- Anchors the rear eye of a gas cylinder that helps lift a robot's arm.
- Datum: the pin axis at the cylinder's mid-plane.
- Turret: a flat vertical face 57 mm ahead, with M16 threads 42 mm to each side, 90 mm above and below. The cylinder comes through an opening 110 mm wide.
- Eye: 76 mm across, 27 mm wide, with a 28 mm wide bearing ball.
- Pin, from the turret's inner side: flange of 88 mm seating 68 mm from mid-plane, with four M6 screws on a 72 mm circle; shank of 55 mm to a shoulder 14 mm from mid-plane; then 40 mm, ending 55 mm beyond it. A loose 12 mm spacer follows the ball.
- The pin must come out again after years.
- Thrust: up to 58 kN away from the turret, swinging from 2° above to 22° below level.
- Quantity: 150 a year.

The cylinder pushes the anchor off its face, so the screws work in tension: 58 / 4 = 14.5 kN each on average, little for an M16. They sit in a 40 mm flange with their heads sunk 16 mm.

The body is a trough with a cheek on each side of the eye, which supports the pin at both ends. The space between the cheeks is 50 mm wide, room for the 27 mm eye and the spacer. Ductile iron suits the shape and load. It is sand-cast on its side, and one core forms the trough.

Both pin seats are bored from one side, so they line up: 55 mm first, then 40 mm from a floor 26 mm past mid-plane, where the spacer rests. The smaller seat is pressed harder. Its middle lies 40.5 mm from the eye's, the larger seat's 47 mm, so it carries 58 × 47 / 87.5 = 31 kN, and 31 kN / (40 × 29 mm) = 27 MPa, still little for ductile iron.

An 18 mm hole behind the pin's tip lets it be driven out.

CAD program (build123d, mm):

```python
"""Balancer anchor. The pin's axis is at x = z = 0, the cylinder's mid-plane at y = -200. The turret lies toward -x, and z is up."""

import math
from dataclasses import dataclass
from functools import cache
from build123d import *

ANCHOR_PIN = (263, 560)
BALANCER_Y = -200
DRAFT = math.tan(math.radians(1.5))
STOCK = 3  # on the machined faces and seats of a casting
LEAD = 0.8  # lead-in chamfer of seats
EDGE_BREAK = 0.4  # on the cut edges that a hand meets
PITCH = {4: 0.7, 5: 0.8, 6: 1, 8: 1.25, 10: 1.5, 12: 1.75, 16: 2}
CLEARANCE = {3: 3.4, 4: 4.5, 5: 5.5, 6: 6.6, 8: 9, 10: 11, 12: 13.5, 16: 17.5, 20: 24}
SINK = {4: 8, 5: 10, 6: 11, 8: 15, 10: 18, 12: 20, 16: 26}  # counterbores for cap screws
UP, DOWN, NEAR, FAR, FRONT, REAR = (0, 0, 1), (0, 0, -1), (0, -1, 0), (0, 1, 0), (-1, 0, 0), (1, 0, 0)


def polar(r, angle, centre=(0, 0)):
    return (centre[0] + r * math.cos(math.radians(angle)), centre[1] + r * math.sin(math.radians(angle)))


def ring(count, r, first=0, centre=(0, 0)):
    return [polar(r, first + 360 * k / count, centre) for k in range(count)]


def grid(us, vs):
    return [(u, v) for u in us for v in vs]


def rectangle(u0, u1, v0, v1, r):
    return [(u0, v0, r), (u1, v0, r), (u1, v1, r), (u0, v1, r)]


def centred(size, r, at=(0, 0)):
    return rectangle(at[0] - size[0] / 2, at[0] + size[0] / 2, at[1] - size[1] / 2, at[1] + size[1] / 2, r)


BALANCER_BEARING = (40, 62, 28, 22)  # GE 40: bore, outside, ball, ring
BALANCER_SEAT, BALANCER_SPACER, BALANCER_TIP = 55, 12, 29  # the pins' large seat, spacer length, seat at the tip
PIN_FLANGE, PIN_SCREW_R = (88, 7), 36
ANCHOR_FACE = 206
ANCHOR_HALF, ANCHOR_FLANGE = 66, 40
ANCHOR = [(-57 - STOCK, -110, 0), (-17, -110, 10), (-14, -72, 24), (56, -16, 20), (56, 16, 20), (-14, 72, 24), (-17, 110, 10), (-57 - STOCK, 110, 0)]  # about its pin
ANCHOR_SCREWS = grid((-42, 42), (-90, 90))


def side(y):
    return Plane.XZ.offset(-y)


def level(z):
    return Plane.XY.offset(z)


def across(x):
    return Plane.YZ.offset(x)


def on_x(x, spots, centre=(0, 0)):
    return [(x, centre[0] + u, centre[1] + v) for u, v in spots]


def on_y(y, spots, centre=(0, 0)):
    return [(centre[0] + u, y, centre[1] + v) for u, v in spots]


def outline(corners, inset=0.0):
    """The face within rounded corners, or a circle, drawn in by inset."""
    if not isinstance(corners, list):
        return Face(Wire.make_circle(corners[2] - inset, Plane((corners[0], corners[1], 0))))
    points = [Vector(u, v) for u, v, _ in corners]
    hand = math.copysign(1, sum(a.cross(b).Z for a, b in zip(points, points[1:] + points[:1])))
    bends = []
    for k, (point, (_, _, r)) in enumerate(zip(points, corners)):
        into, out = (point - points[k - 1]).normalized(), (points[(k + 1) % len(points)] - point).normalized()
        turn = math.atan2(into.cross(out).Z, into.dot(out))
        inward = (out - into).normalized()
        point += inward * (inset * hand * math.copysign(1, turn) / math.cos(turn / 2))
        r = r and max(r - inset * hand * math.copysign(1, turn), 1)
        run = r * abs(math.tan(turn / 2))
        bends.append((point - into * run, point + inward * (r / math.cos(turn / 2) - r), point + out * run, out, r))
    edges = []
    for (start, middle, end, out, r), following in zip(bends, bends[1:] + bends[:1]):
        if (following[0] - end).dot(out) <= 0:
            raise ValueError(f"two corner radii overlap near {end}")
        if r:
            edges.append(Edge.make_three_point_arc(start, middle, end))
        edges.append(Edge.make_line(end, following[0]))
    return Face(Wire(edges))


def slab(corners, a, b, edge=4, parting=None, plane=side, draft=DRAFT, inset=0):
    """A cast body between the levels a and b: widest at the parting, drafted away from it, its two rims rounded by edge (one radius, or one for each)."""
    parting = (a + b) / 2 if parting is None else min(max(parting, min(a, b)), max(a, b))
    with BuildPart() as body:
        loft([plane(h) * outline(corners, inset + draft * abs(h - parting)) for h in dict.fromkeys((a, parting, b) if draft else (a, b))], ruled=True)
        for h, r in zip((a, b), edge if isinstance(edge, tuple) else (edge, edge)):
            if r:
                fillet(rim(body.part, plane(h)), r)
    return body.part


def rim(shape, plane):
    """The edges of a shape that lie in a plane."""
    return [e for e in shape.edges() if all(abs(plane.to_local_coords(e @ t).Z) < 1e-4 for t in (0, 0.5, 1))]


def prism(corners, a, b, plane=side, edge=0):
    return slab(corners, a, b, edge, plane=plane, draft=0)


def turned(profile):
    """The solid of a profile (r, z) or (r, z, radius) about Z. A negative radius is a chamfer."""
    points, corners = [Vector(corner[:2]) for corner in profile], []
    for k, (u, v, r, *_) in enumerate((*corner, 0) for corner in profile):
        ends = [points[k] + (points[k] - points[j % len(points)]).normalized() * r for j in (k - 1, k + 1)]
        corners += [(end.X, end.Y, 0) for end in ends] if r < 0 else [(u, v, r)]
    with BuildPart() as body:
        revolve(Plane.XZ * outline(corners), Axis.Z)
    return body.part


@dataclass(frozen=True)
class Cut:
    """A row of a piece's machining table. at: points on the finished face; out: the way out of the metal.

    kind: "face" (takes the stock off a round pad, or off a w x h one), "bore", "seat" (a bore to H7, with a lead-in),
    "mouth" (the lead-in at a seat's other end), "groove", "slot", "drill", "ream", "sink" (flat-bottomed), "tap", "rim" (breaks the edge round a pad) or "lip" (that round a hole).
    hollow: the diameter that is already open. sunk: the depth of a thread's countersink. span: the angles between which such an edge stands free.
    """
    name: str
    kind: str
    at: list
    out: tuple
    d: object
    depth: float = 0
    hollow: float = 0
    above: float = 0
    pitch: float = 0
    through: bool = False
    sunk: float = 0
    span: tuple = ()

    @property
    def lead(self):
        return self.pitch or PITCH[self.d]

    @property
    def tap_drill(self):
        return round(self.d - self.lead + 0.01, 1)

    @property
    def drilled(self):
        return self.depth + (0 if self.through else 3 * self.lead if self.kind == "tap" else 2 * (self.kind == "ream"))


def face(name, at, out, d, hollow=0, above=STOCK + 1):
    return Cut(name, "face", at, out, d, 0, hollow, above)


def seat(name, at, out, d, depth, hollow=None):
    return Cut(name, "seat", at, out, d, depth, d - 2 * STOCK - 2 if hollow is None else hollow)


def drill(name, at, out, d, depth, through=True, above=0):
    return Cut(name, "drill", at, out, d, depth, above=above, through=through)


def sink(name, at, out, d, depth, above=0):
    return Cut(name, "sink", at, out, d, depth, above=above)


def tap(name, at, out, d, depth, through=False, pitch=0, above=0, sunk=0):
    return Cut(name, "tap", at, out, d, depth, pitch=pitch, through=through, above=above, sunk=sunk)


def edge_chip(cut):
    """What the chamfer mill takes off a rim or a lip; it runs on a little into the air at both ends."""
    inset, low = 2 * EDGE_BREAK, -2 * EDGE_BREAK
    with BuildPart() as chip:
        if isinstance(cut.d, tuple):
            pad = centred(cut.d[:2], cut.d[2])
            extrude(level(low) * outline(pad, -EDGE_BREAK / 2), EDGE_BREAK - low, UP)
            loft([level(low) * outline(pad, -EDGE_BREAK), level(EDGE_BREAK) * outline(pad, inset)], ruled=True, mode=Mode.SUBTRACT)
        else:
            r, way, (start, end) = cut.d / 2, 1 if cut.kind == "rim" else -1, cut.span or (0, 360)
            section = [(r - way * inset, EDGE_BREAK, 0), (r + way * EDGE_BREAK, EDGE_BREAK, 0), (r + way * EDGE_BREAK, low, 0)]
            revolve(Plane.XZ.rotated((0, 0, start)) * outline(section), Axis.Z, end - start)
    return chip.part


def machine(cuts):
    """Takes the rows of a machining table off the part that is being built."""
    for cut in cuts:
        if cut.kind in ("rim", "lip"):
            tool = edge_chip(cut)
        elif cut.kind == "slot":
            with BuildSketch(mode=Mode.PRIVATE) as slot:
                SlotOverall(*cut.d)
            tool = extrude(slot.sketch, cut.depth, DOWN, mode=Mode.PRIVATE)
        elif isinstance(cut.d, tuple):
            w, h, r = (*cut.d, 10)[:3]
            tool = extrude(outline(rectangle(-w / 2, w / 2, -h / 2, h / 2, r)), cut.above, UP, mode=Mode.PRIVATE)
        else:
            r, inner = cut.d / 2, cut.hollow / 2 * (cut.kind == "groove")
            steps = {"seat": [(r + LEAD, 0), (r, -LEAD), (r, -cut.depth)], "mouth": [(r + LEAD, 0), (r - LEAD, -2 * LEAD)]}.get(cut.kind, [(r, cut.above), (r, -cut.depth)])
            if cut.sunk:
                steps[:1] = [(r + cut.sunk + cut.above, cut.above), (r, -cut.sunk)]
            if cut.drilled > cut.depth:
                core = cut.tap_drill / 2 if cut.kind == "tap" else r - 0.1
                steps += [(core, -cut.depth), (core, -cut.drilled)]
            tool = turned([(inner, steps[0][1]), *steps, (inner, steps[-1][1])])
        with Locations(*[flat_on(point, cut.out) for point in cut.at]):
            add(tool, mode=Mode.SUBTRACT)


def flat_on(point, out):
    """A place on a face, with its x along the piece's x (along y on faces that look along x)."""
    x = Vector(0, 1, 0) if abs(out[0]) > 0.99 else Vector(1, 0, 0)
    return Plane(point, x_dir=x - Vector(out).normalized() * x.dot(Vector(out).normalized()), z_dir=out).location


def balancer_pin_cuts(pin, mouth, out):
    """Seats of a balancer pin that comes in at y = mouth: the large one, the spacer's face, and the small one at its tip."""
    floor = BALANCER_Y - out[1] * (BALANCER_BEARING[2] / 2 + BALANCER_SPACER)
    return [face("pin flange", on_y(mouth, [pin]), out, PIN_FLANGE[0] + 12),
            seat("pin seat", on_y(mouth, [pin]), out, BALANCER_SEAT, abs(floor - mouth), 0),
            seat("pin tip", on_y(floor, [pin]), out, BALANCER_BEARING[0], BALANCER_TIP + 1, 0),
            tap("pin screws", on_y(mouth, ring(4, PIN_SCREW_R), pin), out, 6, 12)]


@cache
def anchor_outside():
    with BuildPart() as anchor:
        add(slab([(u - 12 * (r == 0), v, r or 9) for u, v, r in ANCHOR], BALANCER_Y - ANCHOR_HALF, BALANCER_Y + ANCHOR_HALF, 5))
        split(bisect_by=across(ANCHOR[0][0]), keep=Keep.TOP)
        add(slab((0, 0, PIN_FLANGE[0] / 2 + 2), BALANCER_Y + ANCHOR_HALF - 8, BALANCER_Y + ANCHOR_HALF + 2 + STOCK, 0, BALANCER_Y))
    return anchor.part


@cache
def anchor_room():
    return prism([(-90, -58, 6), (-20, -54, 30), (43, -24, 24), (43, 24, 24), (-20, 56, 30), (-90, 66, 6)], BALANCER_Y - 24, BALANCER_Y + 26, edge=2)


ANCHOR_PIN_FACE = BALANCER_Y + ANCHOR_HALF + 2
ANCHOR_CUTS = [
    face("sole", [(ANCHOR_FACE - ANCHOR_PIN[0], BALANCER_Y, 0)], FRONT, (2 * ANCHOR_HALF + 10, 230)),
    drill("screws", on_x(ANCHOR_FACE - ANCHOR_PIN[0], ANCHOR_SCREWS, (BALANCER_Y, 0)), FRONT, CLEARANCE[16], 30),
    sink("screw seats", on_x(ANCHOR_FACE - ANCHOR_PIN[0] + ANCHOR_FLANGE, ANCHOR_SCREWS, (BALANCER_Y, 0)), REAR, SINK[16], 16, 12),
    *balancer_pin_cuts((0, 0), ANCHOR_PIN_FACE, FAR),
    drill("knock-out hole", [(0, BALANCER_Y - ANCHOR_HALF, 0)], NEAR, 18, 12),
]
casting = anchor_outside() - anchor_room()
cuts = ANCHOR_CUTS

with BuildPart() as piece:
    add(casting)
    machine(cuts)

result = piece.part
```
